- The front cover of a mower's body. It shields a stereo camera and a lamp board and holds their window.
- Datum: the middle of the mower in the plane of four boss tips; x forward, z up from the top shell's lower edge, in mm. The body, and x with it, falls 6.5° toward the front.
- Bosses for 4.2 mm screws from the front: y ±48, z -72 and y ±30, z -104. The body's wall is at x = -12 at its top and 2 mm further back at z = -123. From z = -9 to -2 the lid's rim stands out to x = -9.3.
- Camera: body 90 x 19 around z = -19, up to x = 6. Two 15 mm lenses at y ±32 reach x = 14.
- Lamps: a row on a 112 x 14 board at z = -44, facing forward at x = -2.
- Window: 2 mm clear sheet, z -55 to -2, 114 wide below and 106 above, corners 8, flush with the front.
- Room: x to 30, z -130 to 24, y ±50 at z = 20, ±67 at z = 10, ±76 at z = 0 and ±85 from z = -30 to -100.
- Hose and rain; the camera is potted. 10,000 a year.

The camera is potted and the lamp board will need a protective coating, so this is a shield and a frame for the window, not a sealed box. A PC-ABS moulding with 2.5 mm walls does both. Its mould opens forward, the sides have 2° of draft, and the front edge is rounded by 8 mm.

The front face lies at x = 19, 5 mm ahead of the lenses. The window sits in a rebate 2.1 mm deep with 0.2 mm of play all round. The ledge behind it has two openings, 96 x 22 mm for the lenses and 96 x 9 mm for the lamps. The bar between them keeps some lamplight away from the lenses and supports the sheet.

Four hollow towers reach back to the bosses and sink the screw heads deep below the face. The rear rim stops 3 to 5 mm short of the body's wall and 0.6 mm short of the lid's rim, so the towers alone decide how the cover sits.

A 6 mm hole through the front's lower edge at y = 0, z = -117.2 drains the cover. The body falls 6.5° toward the front and the draft takes back only 2°, so without the hole water would stand about 1.5 mm deep behind that edge, where it can fog the window. The hole is cored along the pull, and its underside lies about 0.5 mm below the floor where the water gathers, so the pool runs out.

The part in CadQuery (millimetres):

```python
"""Camera housing. x starts 470 mm behind the brief's datum; y and z are the brief's."""

import cadquery as cq
from math import atan2, radians, tan

SIDES = (1, -1)  # left, right
THIN = 2.5
DRAFT = 1
CLEAR = 4.6
SEAT, TOWER_BORE, TOWER_WALL = 3, 9, 2.3  # the sunk seat of a screw's head
NOSE = [(60, 19, 20), (76, -32, 60), (74, -96, 40), (60, -123, 14)]
NOSE_REAR, NOSE_FRONT, NOSE_SEAT = 461.3, 489, 470
NOSE_SCREWS = [(48, -72), (30, -104)]
DRAIN, NOSE_DRAIN = 6, (0, -117.2)  # its diameter; its place, low enough to cut just under the floor inside
STEREO_Z = -19
FRONT_LIGHT_Z = -44
PANE = [(-57, -55, 8), (57, -55, 8), (53, -2, 8), (-53, -2, 8)]


def lean(height, draft):
    return abs(height) * tan(radians(draft))


def corners(points):
    return zip([points[-1], *points[:-1]], points, [*points[1:], points[0]])


def outline(points, x, by=0):
    """A closed wire of lines and corner arcs at x, moved inward, with its radii following. Points run counterclockwise."""
    path = cq.Workplane("YZ", origin=(x, 0, 0))
    for i, (a, p, b) in enumerate(corners(points)):
        before = cq.Vector(p[1] - a[1], a[0] - p[0], 0).normalized()
        after = cq.Vector(b[1] - p[1], p[0] - b[0], 0).normalized()
        middle = (before + after).normalized()
        centre = cq.Vector(p[0], p[1], 0) - middle * (p[2] / middle.dot(before))
        start, halfway, end = (centre + way * (p[2] - by) for way in (before, middle, after))
        path = path.lineTo(start.x, start.y) if i else path.moveTo(start.x, start.y)
        path = path.threePointArc((halfway.x, halfway.y), (end.x, end.y))
    return path.close().val()


def prism(points, x0, x1, by0=0, by1=0):
    """The outline moved inward by0 at x0 and by1 at x1."""
    wires = [outline(points, x0, by0), outline(points, x1, by1)]
    return cq.Workplane(obj=cq.Solid.makeLoft(wires, True))


def nose_body(wall=0):
    """A drafted body from its rim to a flat front with a rounded edge; with wall, the room inside, open at the rim."""
    points = [*[(-y, z, r) for y, z, r in NOSE], *reversed(NOSE)]
    rear, front = NOSE_REAR - bool(wall), NOSE_FRONT - wall
    taper, edge = lean(NOSE_FRONT - NOSE_REAR, 2), 8 - wall
    radius = edge / tan(atan2(front - rear, taper) / 2)
    return prism(points, rear, front, wall, wall + taper).faces(">X").edges().fillet(radius)


def towers(top, foot, d):
    """Round posts at the screws, d across at the top, widening toward the foot."""
    post = cq.Solid.makeCone(d / 2, d / 2 + lean(foot - top, 0.8), foot - top)
    return (
        cq.Workplane("YZ", origin=(top, 0, 0))
        .pushPoints(nose_screws)
        .eachpoint(lambda loc: post.moved(loc), True)
    )


nose_screws = [(side * y, z) for side in SIDES for y, z in NOSE_SCREWS]

part = nose_body().cut(nose_body(THIN))

# Rebate of the pane, with openings for the stereo pair and the front light
part = part.union(prism(PANE, NOSE_FRONT - 1, NOSE_FRONT - 4.5, -2, -2 + lean(3.5, DRAFT)))
part = part.cut(prism(PANE, NOSE_FRONT - 2.1, NOSE_FRONT + 1, -0.2, -0.2))
for z, height in ((STEREO_Z, 22), (FRONT_LIGHT_Z, 9)):
    part = part.cut(
        cq.Workplane("YZ", origin=(NOSE_FRONT - 5, 0, z))
        .rect(96, height)
        .extrude(5)
        .edges("|X")
        .fillet(4)
    )

# Hollow posts that sink the screws' heads
part = part.union(towers(NOSE_SEAT, NOSE_FRONT - 1, TOWER_BORE + 2 * TOWER_WALL))
part = part.cut(towers(NOSE_SEAT + SEAT, NOSE_FRONT + 1, TOWER_BORE))
part = part.cut(
    cq.Workplane("YZ", origin=(NOSE_SEAT, 0, 0))
    .pushPoints(nose_screws)
    .circle(CLEAR / 2)
    .extrude(NOSE_FRONT - NOSE_SEAT)
)

# The floor falls toward the front, and drains through its lower edge
part = part.cut(
    cq.Workplane("YZ", origin=(NOSE_REAR, 0, 0))
    .moveTo(*NOSE_DRAIN)
    .circle(DRAIN / 2)
    .extrude(NOSE_FRONT + 1 - NOSE_REAR)
)

result = part
```
